- The shaft centres a drone motor's bell in its bearings and holds the propeller. Heights are from the motor's mounting face.
- Bearings: 5 mm bore, at 2.8 to 7.8 and 20 to 25 mm; inner rings 6.9 mm across.
- An O-ring, 4.7 x 1.3, rests on the upper inner ring. It needs a face 0.95 mm above that ring to press against.
- Below the lower bearing a 0.5 mm washer and an M3 x 6 screw hold the shaft in, tightened to 0.8 N m.
- The bell's aluminium hub has a 5 mm H6 bore from 28 to 32.4 mm and must stay put on the shaft.
- Propeller seat at 32.8 mm. Hubs are bored 5 mm and up to 8 mm thick, under an M5 x 0.8 right-handed nut 7.1 mm high, at 3 N m.
- Thrust 45.5 N away from the mounting face; 13,755 rpm; rain and grit.
- 50,000 a year.

The nut is the heavy load, not the thrust: 3 N m pulls with about 3,000 N, or 211 MPa in the M5 thread's 14.2 mm². Stainless 420, turned, hardened and ground between centres, takes that and resists rain.

A 7.5 mm collar from 25.95 to 28 mm does two jobs. Its upper face bears on the bell's hub against the nut's pull, and its lower face leaves the O-ring its 0.95 mm.

The journal is 4.99 mm for the bearings. Above the collar the shaft is 5.015 mm, a press fit in the hub, and then 5 mm for the propeller. The steps let the hub pass over the thread and tighten only at its seat.

The shaft ends at 48.8 mm, 0.9 mm past the nut on the thickest hub. The tail ends level with the lower bearing and is tapped M3, 7 mm deep, with 1 mm of wall. The tapped hole's 60° mouth and a 2 mm centre at the tip carry the shaft for grinding.

The model, in CadQuery:

```python
"""Shaft. Drawn at its height above the mounting face. The collar takes the pull of the propeller nut."""

from math import cos, radians
import cadquery as cq

SEAT_Z = 32.8  # propeller seat
SHAFT_OUT = 16
LEAD_IN = 0.3  # chamfer of ends that enter a fit
CORE_Z = 10
CORE_L = 15
CORE_END_Z = CORE_Z + CORE_L
BEARING_BORE = 5
LOWER_BEARING_Z = 2.8
FLOOR_Z = 28
RECESS_H = 0.4
CORD_GAP = 0.95  # the cord also takes up the bearings' own play and their under-width (ISO 492, normal class)
COLLAR_Z = CORE_END_Z + CORD_GAP
SHAFT_D = 5  # propeller face: M5 x 0.8, right-handed, for hubs bored 5 mm; the nut takes 3 N m
JOURNAL_D = BEARING_BORE - 0.01
PRESS_D = SHAFT_D + 0.015  # H6/p5: the hub bears 170 MPa round its bore at the tightest
PRESS_END_Z = SEAT_Z - RECESS_H
COLLAR_D, COLLAR_R = 7.5, 0.2
TIP_EDGE = 0.6
CENTRE_D = 2  # centre hole, 60 degrees
TAIL_THREAD_L, TAIL_DRILL_L, TAIL_SINK_D = 7, 9, 3.3
SHAFT_END_Z = SEAT_Z + SHAFT_OUT
SCREW_D, SCREW_PITCH = 3, 0.5  # it takes 0.8 N m, with thread lock

journal, press, collar, tail = JOURNAL_D / 2, PRESS_D / 2, COLLAR_D / 2, LOWER_BEARING_Z
section = [
    (0, tail), (journal - LEAD_IN, tail), (journal, tail + LEAD_IN), (journal, COLLAR_Z), (collar, COLLAR_Z),
    (collar, FLOOR_Z), (press, FLOOR_Z), (press, PRESS_END_Z), (SHAFT_D / 2, PRESS_END_Z + LEAD_IN),
    (SHAFT_D / 2, SHAFT_END_Z - TIP_EDGE), (SHAFT_D / 2 - TIP_EDGE, SHAFT_END_Z), (CENTRE_D / 2, SHAFT_END_Z),
    (0, SHAFT_END_Z - CENTRE_D * cos(radians(30))),
]
inner = press + COLLAR_R  # takes in the collar's two inner corners, not its rim
shaft = (
    cq.Workplane("XZ")
    .polyline(section).close()
    .revolve(360, (0, 0, 0), (0, 1, 0))
    .edges(cq.selectors.BoxSelector(
        (-inner, -inner, COLLAR_Z - 0.1), (inner, inner, FLOOR_Z + 0.1), boundingbox=True))
    .fillet(COLLAR_R)
)
# M3 for the shaft screw; its mouth is the second centre
shaft = (
    shaft
    .faces("<Z").workplane(origin=(0, 0, tail))
    .cskHole(SCREW_D, TAIL_SINK_D, 60, depth=TAIL_THREAD_L)
    .faces("<Z").workplane(origin=(0, 0, tail))
    .hole(SCREW_D - SCREW_PITCH, TAIL_DRILL_L)
)

result = shaft
```
